We need the cross shaft on which a robot's head nods. It lies across the neck; measure along it from the middle.

Two bearings of 5 mm bore sit at 18 to 23 mm on each side. Between them, from -11 to 18 mm, lies the hub of the drive's slipping clutch, locked by an M4 set screw at -8 mm. A potentiometer's rotor sits at -17.5 to -11.5 mm; its D-shaped bore is 5 mm, and 4.5 mm across the flat. The head hangs on two hubs, from 24 to 46 mm on each side, with M3 set screws at 32 mm. All hubs have 5 mm bores. The head's side plates begin at 46 mm.

The shaft is pushed in from one end through the clutch and bearings. It passes on up to 1 N m, through 35° of travel. Indoor use; 1,000 a year.

The bores set the diameter at 5 mm. Twisted with 1 N m, that gives 16 × 1,000/(π × 5³) = 41 MPa in a round bar, and about a third more, 55 MPa, in the middle of a flat 0.5 mm deep. Stainless 303 carries this easily, cuts well and needs no plating that would change the fit.

The main choice is the flat. The potentiometer needs one, and so do three set screws. I mill a single flat from end to end, 4.5 mm across. All three hubs and the sensor then share one angle, the screws bite wherever tolerances put them, and the shaft still slides in from one end. Separate flats would have to be matched in both angle and position.

The bar is ground to 4.99 mm, so it slides through the bearings without rattling. It is 91 mm long, which leaves 0.5 mm to each side plate. Chamfered ends help it find the bores.

CAD program (build123d, mm):

```python
"""Tilt pin. Its flat takes the set screws of three hubs, wherever they come to lie, and turns the potentiometer."""

from build123d import *

PIN_D = 5
PIN_FLAT = 4.5
HEAD_T = 2
HEAD_HALF = 48


def block(x, y, z):
    """A box between the limits given for each axis."""
    return Solid.make_box(abs(x[1] - x[0]), abs(y[1] - y[0]), abs(z[1] - z[0]), Plane((min(x), min(y), min(z))))


PIN_L = 2 * (HEAD_HALF - HEAD_T) - 1
PIN_OUTLINE = [(PIN_D - 1, PIN_L / 2), (PIN_D - 0.01, PIN_L / 2 - 0.5), (PIN_D - 0.01, 0.5 - PIN_L / 2), (PIN_D - 1, -PIN_L / 2)]


def lathed(outline, bore=0.0, lead_in=0.0):
    """The solid inside an outline; its bore has a lead-in at the free end."""
    top, foot = outline[0][1], outline[-1][1]
    inside = [(bore / 2, foot), (bore / 2, top - lead_in), (bore / 2 + lead_in, top)] if lead_in else [(bore / 2, foot), (bore / 2, top)]
    with BuildPart() as part:
        with BuildSketch(Plane.XZ):
            Polygon(*[(d / 2, z) for d, z in outline][::-1], *inside[::-1], align=None)
        revolve(axis=Axis.Z)
    return part.part


with BuildPart() as pin:
    add(lathed(PIN_OUTLINE))
    add(block((PIN_FLAT - PIN_D / 2, PIN_D), (-PIN_D, PIN_D), (-PIN_L, PIN_L)), mode=Mode.SUBTRACT)

result = pin.part
```
